On a pump's crank, the inner ring of a 6005 bearing (25 mm bore, 32 mm over the ring) must be clamped endways against a flange. The ring's centre lies 4 mm off the axis of a 12 mm shaft, on the side of its 4 mm key, whose top is 7.5 mm from that axis; the eccentric inside the ring ends 0.3 mm short of the ring's face. A counterweight with a 25 mm hub, centred on the shaft, presses from outside with 6 kN and must stay clear of the connecting rod, whose face stands 2 mm beyond the bearing and has a 42 mm opening. 4,000 a year, turning at 1,400 rpm.

A flat disc does it, laser cut from S235, tumbled and zinc plated.

It is 30 mm across and centred on the bearing, not on the shaft. That laps the inner ring by 2.5 mm all round. The rounded corner of the ring's bore takes up to 1 mm of this, which leaves a flat land at least 1.5 mm wide and 134 mm² in area, so 6 kN presses it with at most 45 MPa on average. The edge stays 1 mm inside the ring's outside, so it can't touch the seal or the outer ring.

The thickness is 3 mm: the rod's face stands 2 mm proud, which leaves the counterweight 1 mm clear of it. The disc also bridges the 4 mm by which the hub falls short of the ring on the key's side.

The bore is keyed, which holds the offset in line with the eccentric. For the laser's cut it has 0.2 mm of play round the shaft and on each side of the key, and 0.5 mm over the key's top, and the narrowest web beside it is 4.8 mm.

The model, in CadQuery:

```python
"""Bearing keeper."""

import cadquery as cq

THROW = 4
SHAFT_D = 12
KEY_W = 4
KEYWAY_TO = 7.8
FLANGE_D = 30
KEEPER_T = 3
CUT_PLAY = 0.2


def keyed_bore(play):
    return (
        cq.Workplane("XY")
        .circle(SHAFT_D / 2 + play)
        .extrude(KEEPER_T)
        .union(
            cq.Workplane("XY").box(
                KEYWAY_TO + play,
                KEY_W + 2 * play,
                KEEPER_T,
                centered=(False, True, False),
            )
        )
    )


keeper = (
    cq.Workplane("XY")
    .moveTo(THROW, 0)
    .circle(FLANGE_D / 2)
    .extrude(KEEPER_T)
    .cut(keyed_bore(CUT_PLAY))
)

result = keeper
```
